A transformer core must be earthed to its frame at one place only, by a conductor that can be unscrewed for an insulation test; it carries no load current. It is gripped between the yoke's upright steel sheets, 40 mm deep, and ends under an M8 screw with a 16 mm washer on the flat top of a clamp. Taking the clamp's top and the plane where the conductor enters the sheets as datums, the upper edge of the sheets on the clamp's side is 7.5 mm up, the screw's axis is 34.5 mm out, and the clamp's top runs from 17.5 to 51.5 mm out. Drying can move the clamp by 0.5 mm against the yoke, the sheets must be forced apart as little as possible, and the surroundings are mineral oil at -25 to 105 °C, for 500 cores a year.

The conductor has to be thin between the sheets and flexible outside them, so it is copper foil, 20 x 0.3 mm, or 6 mm² in section. It is laser cut about 97 mm long, bent three times and tinned. The tin keeps bare copper, which speeds the ageing of oil, away from the oil.

One end goes 40 mm down between the sheets and has 20 x 40 = 800 mm² of contact on each face. From there the strip rises to 12 mm above the clamp, passes over the sheets' edges with about 4 mm to spare, and drops to the clamp 20 mm out. This slack loop takes up the 0.5 mm of movement by bending, where a straight strip would pull at its grip.

The bends have a 3 mm inner radius, which stretches the outside by 0.3 / 6.3 = 5%, little for copper. The end lies flat for 22 mm, enough for the 16 mm washer, with a 9 mm hole for the M8 screw.

The model, in build123d:

```python
"""Earth strip."""

from build123d import *

PACKETS = [(115, 110), (105, 155), (95, 175), (85, 190), (75, 200), (60, 215)]  # sheet width, depth over the packets
CORE_D = PACKETS[-1][1]
STRIP_T = 1
PLATE_T = 4
M8_HOLE = 9
CLAMP_H = 50
CLAMP_LIFT = 5  # the upper clamps stand above their yoke's middle
GAUGE = 17  # from the back of the web to the line of flange holes
FOIL_W, FOIL_T, FOIL_R = 20, 0.3, 3
FOIL_IN, FOIL_LOOP, FOIL_SPAN, FOIL_OUT = 40, 12, 20, 45  # length between the sheets, height and span of its slack loop, reach
BOARD_T = STRIP_T + PLATE_T
WEB_Y = CORE_D / 2 + BOARD_T
FOIL_Y, FOIL_Z = PACKETS[-3][1] / 2, PACKETS[-2][0] / 2  # where it enters the yoke, behind the two outer packets
FOIL_DOWN = CLAMP_LIFT + CLAMP_H / 2 - FOIL_Z + FOIL_IN


def foil_path():
    """The earth strip's middle line: from its screw, over the slack loop and down between the sheets."""
    with BuildLine(Plane.YZ) as path:
        mid = FOIL_T / 2
        FilletPolyline((FOIL_OUT, mid), (FOIL_SPAN, mid), (FOIL_SPAN, FOIL_LOOP), (mid, FOIL_LOOP), (mid, -FOIL_DOWN), radius=FOIL_R + mid)
    return path.wire()


path = foil_path()
with BuildPart() as strip:
    with BuildSketch(Plane.XZ.offset(-FOIL_OUT)):
        Rectangle(FOIL_W, FOIL_T, align=(Align.CENTER, Align.MIN))
    sweep(path=path)
    with Locations((0, WEB_Y + GAUGE - FOIL_Y)):
        Hole(M8_HOLE / 2)

result = strip.part
```
